One cushion sits in the door of each box for 25 wafers, 30,000 a year, and presses them by their edges into V grooves at the back, whose lower flanks slope 55°, so that none moves in transport. Shut, the 300 × 0.775 wafers stand at pitch 10 about the door's middle and reach 17.7 behind its outer face (mm); closing lifts each by 1.9, each needs about 3.5 N although the door gives way by 0.9, and on opening the rear edge must slide down first. From that middle and face, the door offers two seats at x ±8.9, 11 deep, a 4 mm peg between them, knock stops at x ±35.3, 18.9 deep, and lugs 128.3 above and below with windows 12.4 wide and 23.4 to 25.4 deep; it is washed in water, sees −20 to 60 °C and holds no metal.

Each wafer gets its own pair of spring fingers, 8.6 wide at pitch 10, so that none depends on its neighbour. Fingers, spine and clips are one moulding in unfilled acetal, for its spring.

The fingers meet the rim at x ±33.7, in front of the knock stops. A wafer bends them by 2.4; the door's 0.9 leaves 1.5 for the push. At 1.75 N a finger's root, 1.6 thick, sees 1.75 × 23.7 / (8.6 × 1.6² / 6) = 11 MPa. The force that lasts at 60 °C is to be tested.

The fingers' V flanks slope 40°, flatter than the 55° behind, so the rear edge slides down first. Each V opens 6.7 wide and catches a rim that starts about 2 low. The pads are tilted by 4° and come nearly square as the fingers bend.

The spine is 20 wide, with ribs to a depth of 4, and lies on the two seats. Its end clips catch by 0.65, at a strain of 3 × 1.4 × 0.65 / (2 × 12.5²) = 0.9%, so it can be unclipped for washing.

The model, in build123d:

```python
"""Wafer cushion. A ribbed spine with a pair of spring fingers for each wafer and a clip at each end; drawn free, and alike either way up."""

from math import cos, radians, sin, tan
from build123d import *

DRAFT = 0.6
PLAY, FIT = 0.25, 0.2  # a side: of catches, and of what runs or slides
SUB, KEEP = Mode.SUBTRACT, Mode.INTERSECT
WAFER_D = 300
WAFER_T = 0.775
SLOTS = 25
PITCH = 10
LIFT = 1.9
GROOVE_ANGLE = 23.5
FLANK = 55
FINGER_FLANK = 40
SEAT_R = WAFER_D / 2 + LIFT / tan(radians(FLANK)) + FIT
WAFER_Y = (WAFER_D / 2 - SEAT_R) / cos(radians(GROOVE_ANGLE))
FACE_Y = 166
HUMP = (96, 256)
HOOK_W = 12
CUSHION_Z, CUSHION_T, SPINE_W, SPINE_T, PEG_D = -11, 1.8, 20, 4, 4
FINGER_ANGLE, FINGER_W, FINGER_V = 13, 8.6, 4
CLIP_Y, CLIP_Z, CLIP_T, CLIP_BARB = HUMP[1] / 2, -25.3, 1.3, 0.7
PRELOAD = 2.4
FINGER_X = WAFER_D / 2 * sin(radians(FINGER_ANGLE))
FINGER_R = WAFER_D / 2 + WAFER_T / 2 / tan(radians(FINGER_FLANK)) - PRELOAD  # the root of a free finger's V
FINGER_ROOT = WAFER_Y - FACE_Y + FINGER_R * cos(radians(FINGER_ANGLE))


def outline(points, plane=Plane.XY):
    """A face through (u, v) or (u, v, corner radius)."""
    with BuildSketch(plane) as s:
        Polygon(*[p[:2] for p in points], align=None)
        for p in points:
            if len(p) > 2:
                fillet(s.vertices().sort_by_distance((*p[:2], 0))[0], p[2])
    return s.sketch


def both(half):
    """The right half of an outline, and its mirror image."""
    return half + [(-p[0], *p[1:]) for p in reversed(half) if p[0]]


def block(plane, u, v, depth, draft=DRAFT, mode=Mode.ADD, r=0):
    """A drafted block that stands on the plane, between u[0], u[1] and v[0], v[1]."""
    corners = [(u[0], v[0]), (u[1], v[0]), (u[1], v[1]), (u[0], v[1])]
    return extrude(outline([(*c, r) if r else c for c in corners], plane), depth, taper=draft, mode=mode)


def about(middle, width):
    return middle - width / 2, middle + width / 2


def cushion_plan(shift=0):
    """Half of the cushion's back face, seen along the wafers' axis: spine, finger and tip."""
    z = FINGER_ROOT + CUSHION_T + shift
    return [(SPINE_W / 2, CUSHION_Z + shift), (FINGER_X - 5, z + 1.6), (FINGER_X + 4, z - 1.15)]


back, face = cushion_plan(), cushion_plan(-CUSHION_T)
root = Pos(0, 0, WAFER_Y - FACE_Y) * Rot(0, FINGER_ANGLE, 0) * Pos(0, 0, FINGER_R) * Rot(0, 4, 0)  # the pad lies square once the finger is bent
with BuildPart() as finger:
    extrude(outline([(SPINE_W / 2 - 1, CUSHION_Z), *back, *face[::-1], (SPINE_W / 2 - 1, CUSHION_Z - CUSHION_T)], Plane.XZ), FINGER_W / 2, both=True)
    with BuildPart():
        block(Plane.XY.offset(FINGER_ROOT + 1.1), about(root.position.X, 5), about(0, FINGER_W - 0.2), -8, 1)
        split(bisect_by=Plane(root).offset(-FINGER_V))
        extrude(outline(both([(0, 0), (5 * tan(radians(FINGER_FLANK)), -5)]), Plane(root * Plane.YZ.location)), 8, both=True, mode=SUB)
with BuildPart() as clip:
    y, tip = CLIP_Y, CLIP_Y + PLAY + CLIP_BARB
    leg = [(y - 1, CUSHION_Z), (y - 0.1, CLIP_Z + 2.7), (tip, CLIP_Z + 0.5), (tip, CLIP_Z), (y, CLIP_Z), (y - 0.1, CLIP_Z - 4),
           (y - CLIP_T + 0.1, CLIP_Z - 4), (y - 1.1 - CLIP_T, CUSHION_Z)]
    extrude(outline(leg, Plane.YZ), HOOK_W, both=True)
    block(Plane.XY.offset(CUSHION_Z), about(0, HOOK_W), about(y, 20), -20, mode=KEEP)
with BuildPart() as p:
    spine, levels = Plane.XY.offset(CUSHION_Z), GridLocations(0, PITCH, 1, SLOTS)
    block(spine, about(0, SPINE_W), about(0, 2 * CLIP_Y - 4), -CUSHION_T, 0)
    with BuildSketch(spine):
        Rectangle(SPINE_W - 1, (SLOTS - 2) * PITCH + 1.4)
        with GridLocations(0, PITCH, 1, SLOTS - 2):
            Rectangle(SPINE_W - 3.8, PITCH - 1.4, mode=SUB)
    extrude(amount=-SPINE_T)
    add([at * Rot(0, 0, turn) * finger.part for at in levels for turn in (0, 180)])
    add([clip.part, clip.part.mirror(Plane.XZ)])
    with Locations(spine):
        Hole(PEG_D / 2 + 0.05, SPINE_T)

result = p.part
```
